An 8 mm spray hose runs past a drone's landing leg, an 18 mm round anodised tube, and has to be held beside it with its centre 21 mm from the leg's axis. The holder must stay where it is put on a smooth tube that vibrates and gets wet, without drilling the tube, and the hose has to come out by hand for cleaning while the holder stays on. We need 6,000 a year.

Nothing may be drilled, so the clip grips by friction: a split band, 6 mm wide and 1.5 mm thick, that one M2 screw draws shut round the tube. The screw sits 4.5 mm outside the tube's skin, between tube and hose, where it pulls the band tight. A pocket in one side keeps its nut from turning.

Beyond the screw the band's two ends form an 8 mm eye for the hose. It is open on the outside with a mouth of about 6 mm as moulded, for the soft hose to press in and pull out while the screw stays tight. If the band's 1.4 mm slit ran on into the eye at full width, a tight screw would shut it there, which would leave a mouth of 4.6 mm at most and pinch the hose in an eye 6.6 mm across at most. So the slit is only 0.4 mm wide from 6 mm outside the tube's skin out to the eye. The two ends meet there early, and the screw, which sits nearer the tube, still draws the band tight. The mouth loses 0.4 mm, and about as much again if the ends lean together: 6 - 0.8 leaves about 5 mm, and the eye stays over 7 mm across.

Plain PA6 bends without cracking, both when the band closes and when the clip is slid up the leg. The outline is the same all through apart from draft, so a two-plate mould makes it, with one slide pin for the screw's hole.

CAD program (build123d, mm):

```python
"""Leg hose clip."""

from math import radians, tan
from build123d import *

DRAFT = 0.6  # degrees, on mouldings
M2_CLEAR = 2.4
M2_NUT_TRAP = 4.05
HOSE_D, HOSE_CLIP_W, HOSE_CLIP_T, HOSE_EYE = 8, 6, 1.5, 12
STEM_HALF, STEM_SCREW = 2.7, 4.5  # the screw of a hose clip
LEG_D = 18


def outline(points, radius=0.0, grow=0.0):
    """A flat face through corners, grown all round and then rounded."""
    area = sum(a[0] * b[1] - b[0] * a[1] for a, b in zip(points, [*points[1:], points[0]]))
    with BuildSketch() as shape:
        Polygon(*(points if area > 0 else points[::-1]), align=None)
        if grow:
            offset(amount=grow, kind=Kind.INTERSECTION)
        if radius:
            fillet(shape.vertices(), radius)
    return shape.face()


def oblong(x0, x1, y0, y1, radius=0.0, grow=0.0):
    return outline([(x0, y0), (x1, y0), (x1, y1), (x0, y1)], radius, grow)


def drafted(face, z0, z1, angle=DRAFT, plane=Plane.XY):
    """A face extruded from z0 to z1 of a plane; it narrows on the way by the draft angle."""
    start = Plane((0, 0, z0), z_dir=(0, 0, z1 - z0))
    solid = Solid.extrude(face.face().moved(Pos(0, 0, z0)), (0, 0, z1 - z0))
    if angle:
        solid = solid.draft([f for f in solid.faces() if abs(f.normal_at().Z) < 0.5], start, angle)
    return solid.moved(plane.location)


def parted(face, half, angle=DRAFT, plane=Plane.XY):
    """A face extruded both ways from the mould's parting, with draft."""
    return drafted(face, 0, half, angle, plane).fuse(drafted(face, 0, -half, angle, plane))


def peg(d, z0, z1, at=(0, 0), angle=0.0, plane=Plane.XY):
    """A round boss or core pin, d across at z0, that narrows toward z1 by the draft angle."""
    start, length = Plane((*at, z0), z_dir=(0, 0, z1 - z0)), abs(z1 - z0)
    solid = Solid.make_cone(d / 2, d / 2 - length * tan(radians(angle)), length, start) if angle else Solid.make_cylinder(d / 2, length, start)
    return solid.moved(plane.location)


bore = Face(Wire.make_circle(LEG_D / 2))
reach = LEG_D / 2

eye, r, nut = -reach - HOSE_EYE, HOSE_D / 2, -reach - STEM_SCREW
with BuildPart() as clip:
    with BuildSketch(mode=Mode.PRIVATE) as band:
        add(bore)
        offset(amount=HOSE_CLIP_T)
        add(oblong(-STEM_HALF - 1.4, STEM_HALF, eye, 1 - reach))
        add(oblong(-STEM_HALF - 1.4, -STEM_HALF, nut - M2_NUT_TRAP / 2, nut + M2_NUT_TRAP / 2), mode=Mode.SUBTRACT)
        with Locations((0, eye)):
            Circle(r + HOSE_CLIP_T)
            Circle(r, mode=Mode.SUBTRACT)
        add(outline([(-2.6, eye), (2.6, eye), (3.6, eye - 7), (-3.6, eye - 7)]), mode=Mode.SUBTRACT)
        # The slit is narrow next to the eye: the ends meet there before the screw can draw the eye shut
        add([bore, oblong(-0.7, 0.7, nut - 1.5, 0), oblong(-0.2, 0.2, eye, nut)], mode=Mode.SUBTRACT)
    add(parted(band.face(), HOSE_CLIP_W / 2))
    add(peg(M2_CLEAR, -STEM_HALF, STEM_HALF, (nut, 0), plane=Plane.YZ), mode=Mode.SUBTRACT)

result = clip.part
```
